Two parallel beams carry the front half of a robot's tube gripper out from its mounting plate. Design one. x runs forward from the tool axis.

- Mounting plate: steel, 20 mm thick, x = -220 to 220. The beam lies flat against its underside, 170 mm to one side of the tool axis.
- Cross beam: steel, on the same face, x = 596 to 676.
- A tie meets the inner side at x = 682 to 722.
- A 3 mm plate closes each end, with outer faces at x = -225 and 725.
- Hose clips are stuck to the inner side.
- Load: 16 kg per beam, centred at x = 710; with acceleration 400 N, in either direction.
- Sag under the standing load: at most 0.5 mm.
- 300 a year.

The closing plates fix the length at 944 mm; the section is what I have to choose. The load hangs 490 mm beyond the plate's edge, so at worst the beam bends with 400 × 0.49 = 196 N m.

Box section 80 × 40 × 3 mm, laid flat, gives 80 mm of width for the welds to plate and cross beam and keeps the gripper shallow. Its section modulus of about 8,800 mm³ brings the stress to 22 MPa. Under the standing 157 N it sags 0.17 mm. A closed section also resists twist when the load sits to one side, which a channel would not.

It is S235, sawn square at both ends, with no holes: everything else is welded or glued on. Aluminium would save weight, but it couldn't be welded to the steel plate.

The model, in OpenSCAD:

```openscad
// Gripper rail, drawn along z: z = 0 is its rear end, at x = -222 on the gripper, and z points forward. Its 80 mm width lies along x here.

$fn = 96;

RAIL = [80, 40];
RAIL_X = [-225, 725];
TUBE_WALL = 3;
eps = 0.01;

module oblong(width, height, r) {
    offset(r = r)
        square([width - 2 * r, height - 2 * r], center = true);
}

module box_section(width, height, length) {
    difference() {
        linear_extrude(length)
            oblong(width, height, 2 * TUBE_WALL);
        translate([0, 0, -eps])
            linear_extrude(length + 2 * eps)
                oblong(width - 2 * TUBE_WALL, height - 2 * TUBE_WALL, TUBE_WALL);
    }
}

module gripper_rail() {
    box_section(RAIL[0], RAIL[1], RAIL_X[1] - RAIL_X[0] - 2 * TUBE_WALL);
}

gripper_rail();
```
